Emulsion poured into a funnel has to run sideways into a tank, and this part is the way between them. Take the centre of the funnel's flat floor, about 100 mm across, as datum: the tank's vertical wall, 1.9 mm stainless sheet, stands 128 mm behind it, and the tank's floor lies 188 mm below. On the other side a removable bar passes 29 mm in front of the datum, between 21 and 51 mm below it. Nothing else limits the room. The paint is thick, flows by its own weight and must leave no pocket that can't be rinsed; 60 are made a year.

A mitred elbow would have a seam and a sharp inner corner where paint dries. One bent tube has neither. It is stainless 304, 38 mm outside with a 1.5 mm wall, so the bore is 35 mm.

The tube drops 15 mm, turns 90 degrees on a 76 mm centreline radius and runs 55.8 mm level. The radius is twice the diameter, which a mandrel bends without flattening. The mouth comes out 91 mm below the funnel's floor and 1.9 mm inside the tank wall, enough edge for a weld.

In front, the 19 mm half-width leaves 10 mm to the bar, and below the straight drop the bend only moves away from it. Filling time with thick paint is still to be tested.

The model, in CadQuery:

```python
"""Filler neck. Down from the funnel's floor along -Y, then toward +X."""

import cadquery as cq

SHEET = 1.9
TANK_DEPTH = 620
TANK_Y = 0
TANK_FRONT = TANK_Y - TANK_DEPTH / 2
FUNNEL_MOUTH = 127
FUNNEL_Y = TANK_FRONT - FUNNEL_MOUTH - 1
NECK_TUBE, NECK_DROP, NECK_RADIUS = {"d": 38, "wall": 1.5}, 15, 76  # from the funnel into the tank
NECK_RUN = TANK_FRONT + 2 * SHEET - FUNNEL_Y - NECK_RADIUS

path = (
    cq.Workplane("XY")
    .lineTo(0, -NECK_DROP)
    .tangentArcPoint((NECK_RADIUS, -NECK_RADIUS), relative=True)
    .lineTo(NECK_RADIUS + NECK_RUN, -NECK_DROP - NECK_RADIUS)
    .wire()
)

piece = (
    cq.Workplane("XZ")
    .circle(NECK_TUBE["d"] / 2)
    .circle(NECK_TUBE["d"] / 2 - NECK_TUBE["wall"])
    .sweep(path)
)

result = piece
```
